- At the tail of a robot joint, a thin tube with cables inside turns with the output. This part holds the tube's tail bearing on the joint's axis.
- Bearing: 15 × 24 × 5 mm, pressed in; it has thin rings.
- Support: three hexagonal posts, 5.5 mm across flats with M3 threads, at 33.5 mm from the axis and 120 degrees apart. They stand 12 mm above a circuit board.
- Plugs on that board rise 16 mm, at 30.5 mm from the axis and at least 29 degrees from any post. They must be reachable with this part in place.
- The screws also hold the joint's cover, which bears on this part.
- Load: only the tube and its leads.
- 3 a year; dry and enclosed.

The plugs stand taller than the posts, so a full disc would foul them. The retainer is a spider: a ring with three arms that run only to the posts and leave the plugs open between them.

It is 5 mm thick, the width of the bearing. The ring is 32 mm across, which leaves 4 mm round the seat. The arms are 9 mm wide and end round at the posts, so they cover the post faces and give the cover a place to bear.

The outline is laser cut from 5052 sheet. A laser's edge is not good enough for a bearing, so the seat is reamed in a jig to 23.99 mm. That 0.01 mm of grip seats the ring without squeezing its thin race, but does not surely hold it: the ring may come 0.009 mm under size, and 35 degrees of warming frees even a full-sized one from the aluminium. So it goes in with a drop of low-strength retaining compound, kept off the balls. The same jig places the three 3.4 mm screw holes true to the seat. They leave 0.2 mm of play each way round the M3 screws, so it is the tube that centres the bearing: the screws are tightened only with the tube in it.

CAD program (build123d, mm):

```python
"""Cable retainer."""

import math
from collections import defaultdict, namedtuple
from types import SimpleNamespace as Sizes
from build123d import *

BOARD_T = 1.6
COLLAR_T = 3
SEAT_GRIP = 0.02
Socket = namedtuple("Socket", "od bore deep inside screw screw_l angles ring pin")
BIG_SOCKET = Socket(90, 78, 15, 66, 5, 12, range(0, 360, 60), 8, (5, 12))
SMALL_SOCKET = Socket(66, 58, 12, 47, 4, 10, range(0, 360, 60), 6.5, (4, 10))
STATOR_SEAT = -50
WEB_Z = -56.5
TAIL_FLOAT = 1.5
BIG = Sizes(
    name="Large", retainer="Cable retainer", rated=67, peak=150, od=122, skirt=116, rear=-90, chamber=112, socket=BIG_SOCKET, boss_z=-38, boss_x=74, channel=(24, 46.5, -73), bus_way=(50, 11), lead_way=(37, 10),
    reducer=Sizes(od=115, flange=9, pcd=102, n=12, m=4, body=90, depth=27.5, out_z=21, length=55.5, bore=29, shaft=35, out_d=76, out_pcd=57, in_d=42, in_pcd=35.5),
    motor=Sizes(od=85, stack=13, length=24, gap_d=63, bore=51, rim=2.2), bearing=(25, 37, 7), bearing_name="6805", web_rear=-67,
    preload=Sizes(bore=31, t=0.4, free=3.4, newtons=60), clutch=Sizes(seat=22, flats=20.4, washer=35, spring_t=0.6, springs=2, newtons=500, nut=28),
    flange_screw=16, output_web=7, output_screw=12, input_screw=20, collar_d=56, shoulder_d=28, shaft_bore=17, tube=(15, 1), tube_bearing=(15, 24, 5), tube_bearing_name="6802")
SMALL = Sizes(
    name="Small", retainer="Small cable retainer", rated=24, peak=54, od=88, skirt=85, rear=-79, chamber=83, socket=SMALL_SOCKET, boss_z=-26, boss_x=56, channel=(18, 34, -42), bus_way=(36, 8.5), lead_way=(30, 8),
    reducer=Sizes(od=84, flange=7, pcd=74, n=12, m=3, body=64, depth=28.5, out_z=20, length=56.5, bore=19, shaft=24, out_d=54, out_pcd=40, in_d=32, in_pcd=25.5),
    motor=Sizes(od=60, stack=10, length=19, gap_d=43, bore=33, rim=1.8), bearing=(17, 26, 5), bearing_name="6803", web_rear=-64.5,
    preload=Sizes(bore=21.4, t=0.3, free=3.2, newtons=40), clutch=Sizes(seat=15, flats=13.8, washer=28, spring_t=0.35, springs=1, newtons=135, nut=20),
    flange_screw=12, output_web=6, output_screw=10, input_screw=20, collar_d=38, shoulder_d=19, shaft_bore=11.5, tube=(10, 1), tube_bearing=(10, 19, 5), tube_bearing_name="6800")
INPUT_THREAD = 4
BRAKE = Sizes(od=46, root=36, t=1.5, tooth=6, teeth=4, gap=1, washer_t=2, play=0.2, spring_fitted=2.2, spring_free=2.9, angle=120, r=33, screws=22, coil=(14, 14, 12), pin=(5, 14), stroke=5)
BRAKE_NUT = Sizes(t=2.5, pitch=0.75, thread=4.5, slot=(3, 1.2))  # thread: its length on the shaft's tail
ENCODER = Sizes(motor_od=44, motor_r=18.5, t=3, joint_od=38, joint_r=15.5, disc_t=2, gap=1, set_screw=5, head=(7, 10, 3.5), angles=(30, 0))
DRIVE_BOARD = Sizes(d=76, hole=20, post_r=33.5, posts=(60, 180, 300), notches=(0, 120, 240), notch_d=11, notch_r=37.5, plug_r=30.5, can_r=29.3, bullet_r=35, bullets=6, socket_h=5.5, plug_h=16)
STANDOFF = 12
LONG_STANDOFF = 16
RETAINER_T = 5
COVER_WALL = 2
LOOP_RISE, COVER_ROOM = 13, 17
for j in (BIG, SMALL):
    j.mouth = j.reducer.out_z + COLLAR_T  # where the next socket begins
    j.in_z = j.reducer.out_z + 1 - j.reducer.length
    j.rotor_z = STATOR_SEAT + j.motor.stack + 2
    j.hub_end = j.in_z - j.input_screw + INPUT_THREAD
    j.bearing_z = WEB_Z - j.bearing[2]
    j.tail_floor = j.bearing_z - TAIL_FLOAT
    j.clutch_z = j.web_rear - BRAKE.gap  # the front faces of the first washer, the star wheel, the motor's encoder ring and the nut
    j.star_z = j.clutch_z - BRAKE.washer_t
    j.ring_z = j.star_z - BRAKE.t - BRAKE.washer_t - BRAKE.spring_fitted
    j.nut_z = j.ring_z - ENCODER.t
    j.tail_end = j.nut_z - BRAKE_NUT.t - 0.5
    j.board_z = j.web_rear - LONG_STANDOFF
    j.retainer_z = j.board_z - BOARD_T - STANDOFF
    j.tube_end = j.retainer_z - RETAINER_T - 0.5
    j.loop_z = j.retainer_z - RETAINER_T - LOOP_RISE
    j.cover_z = j.retainer_z - RETAINER_T - COVER_ROOM - COVER_WALL
Z = Vector(0, 0, 1)
DOWN = (Align.CENTER, Align.CENTER, Align.MAX)
CLEAR = {3: 3.4, 4: 4.5, 5: 5.5, 6: 6.6, 8: 9, 10: 10.5}
POINT = 0.3  # height of a drill's point over its diameter


def frame(origin, z=Z, x=None):
    return Plane(origin, x_dir=x, z_dir=z).location


def polar(r, angle, z=0):
    return Vector(r * math.cos(math.radians(angle)), r * math.sin(math.radians(angle)), z)


Drilled = namedtuple("Drilled", "at out d depth through tap thread sink ream", defaults=(True, 0, 0, 0, 0))


def plain(spots, out, d, depth):
    return [Drilled(Vector(p), out, d, depth) for p in spots]


def reamed(spots, out, d, depth, through=True):
    return [Drilled(Vector(p), out, round(d - (0.2 if d < 13 else 0.5), 1), depth if through else depth + 1, through, thread=depth, ream=d) for p in spots]


def cut_holes(holes):
    alike = defaultdict(list)
    for hole in holes:
        alike[hole._replace(at=None, out=None)].append(frame(hole.at, hole.out))
    for hole, mouths in alike.items():
        with Locations(*mouths):
            if hole.tap or hole.ream:
                Cylinder((hole.tap or hole.ream) / 2, hole.thread, align=DOWN, mode=Mode.SUBTRACT)
            if hole.depth > hole.thread:
                Cylinder(hole.d / 2, hole.depth, align=DOWN, mode=Mode.SUBTRACT)
            if hole.sink:
                with Locations((0, 0, 1)):  # the cone starts 1 above the face
                    Cone(0, hole.sink / 2 + 1, hole.sink / 2 + 1, align=DOWN, mode=Mode.SUBTRACT)
            if not hole.through:
                with Locations((0, 0, -hole.depth)):
                    Cone(0, hole.d / 2, POINT * hole.d, align=DOWN, mode=Mode.SUBTRACT)


def post_spots(z):
    return [polar(DRIVE_BOARD.post_r, a, z) for a in DRIVE_BOARD.posts]


def retainer_holes(j):
    seat = j.tube_bearing[1] - SEAT_GRIP / 2  # a thin ring
    return [reamed([(0, 0, RETAINER_T)], Z, seat, RETAINER_T)[0]._replace(sink=seat + 0.6)] + plain(post_spots(RETAINER_T), Z, CLEAR[3], RETAINER_T)


j = BIG

with BuildPart() as spider:
    with BuildSketch():
        Circle(j.tube_bearing[1] / 2 + 4)
        with PolarLocations(DRIVE_BOARD.post_r / 2, 3, DRIVE_BOARD.posts[0]):
            SlotCenterToCenter(DRIVE_BOARD.post_r, 9)
    extrude(amount=RETAINER_T)
    cut_holes(retainer_holes(j))

result = spider.part
```
